The belts on the grinder's wheelhead run inside a sheet guard, whose outer half must come off whenever belts are changed. Two supports, 175 mm apart, carry that half. We need 240 of them a year.

Each stands on the guard's fixed back sheet, which is 2 mm thick and lies on the cast wheelhead. Behind a 9 mm hole in the sheet, the casting has an M8 thread, 16 mm deep. The removable half's inner face is 136 mm from the back sheet's outer face. It is 2 mm thick there, with a 9 mm hole for an M8 x 16 screw.

The removable half weighs 5 kg, nearly all of it over one support, where a hand may press with another 50 N. That puts 100 N across the support's outer end.

The support must stay put when the outer screw is undone. Belts pass no nearer than 50 mm from its axis.

This is a spacer with a thread at each end: a stud for the casting, and a tapped hole for the guard's screw. It is turned from 20 mm free-cutting steel and blackened.

The body is 136 mm long, to meet the guard's inner face. The stud is 10 mm long, of which 2 mm pass the back sheet and 8 mm enter the casting. The outer thread is 16 mm deep, for the 14 mm of screw that come through.

At the outer end, 100 N gives 100 x 136 = 13,600 N mm. The 6 mm neck behind the stud should not bend under that, so the broad shoulder takes it. Tightened to 6 kN, a 20 mm shoulder stays closed up to about 6000 x 20 / 8 = 15,000 N mm.

A 6 mm cross hole takes a pin for that tightening. It is 30 mm from the outer end, 5 mm clear of the tapped hole's drill point.

The model, in CadQuery:

```python
"""Belt guard stay."""

import cadquery as cq

PITCH = {8: 1.25}
CORE = {8: 6.8}
SHEET = 2
BODY_X = (-135, 110)
BELT_GUARD_X = (119, 250)

long = BELT_GUARD_X[1] - 2 * SHEET - BODY_X[1]
edge = 0.5

part = (
    cq.Workplane("XY", origin=(0, 0, -10)).circle(8 / 2).extrude(8.5)
    .union(cq.Workplane("XY", origin=(0, 0, -1.5)).circle(6 / 2).extrude(1.5))
    .union(cq.Workplane("XY").circle(20 / 2).extrude(long))
    .faces("<Z or >Z").edges().chamfer(edge)
)

d, depth = 8, 16
core, deep = CORE[d], depth + 3 * PITCH[d]
tapped = (
    cq.Workplane("XZ", origin=(0, 0, long))
    .polyline([(0, 0), (d / 2, 0), (d / 2, -depth), (core / 2, -depth), (core / 2, -deep), (0, -deep - 0.3 * core)])
    .close()
    .revolve(360, (0, 0), (0, 1))
)

bore = cq.Workplane("YZ", origin=(0, 0, long - 30)).circle(6 / 2).extrude(20 / 2, both=True)

result = part.cut(tapped).cut(bore)
```
